Return air under a stapler's piston would escape along the driving blade, which is 5.7 x 1.3 mm and moves at 17 m/s on average, so a seal has to stand round the blade without gripping it. It lies in a steel pocket of 22.3 x 14.3 mm with 4.15 mm corner radii, 1.1 mm deep and centred on the blade, whose thickness lies along the pocket's length. Below is an 8 mm hole, above a rubber bumper with a 16 mm hole; air reaches 7 bar with oil mist, a little of it should bleed away between shots, and 200 seals are needed a year.

I use a flat plate with a close slot. A rubber lip would be dragged by the blade at every shot; a metal slot needs no contact, and the brief wants some leakage anyway.

The plate measures 22 x 14 x 1 mm with 4 mm corners. Being oblong, it can't turn in its pocket, so the slot stays in line with the blade. Its long ends reach 3 mm under the bumper, which keeps it from lifting out.

The slot is 1.7 x 6.2 mm. That leaves 0.2 mm on each flat of the blade and 0.25 mm at each edge, more than the 0.15 mm by which the plate can shift. The open area is 10.5 − 7.4 = 3.1 mm², enough for the bleed.

Hard 301 strip resists wear and the damp in the air, and is laser-cut to its final shape.

The part in CadQuery (millimetres):

```python
"""Blade seal."""

import cadquery as cq

TRACK = 3.1  # half the length of the blade's slot
SEAL_SIZE = (22, 14)
SEAL_R = 4
SEAL_T = 1
SEAL_SLOT = 1.7


seal = (
    cq.Workplane("XY")
    .rect(*SEAL_SIZE)
    .extrude(SEAL_T)
    .edges("|Z")
    .fillet(SEAL_R)
    .cut(cq.Workplane("XY").rect(SEAL_SLOT, 2 * TRACK).extrude(SEAL_T))
)

result = seal
```
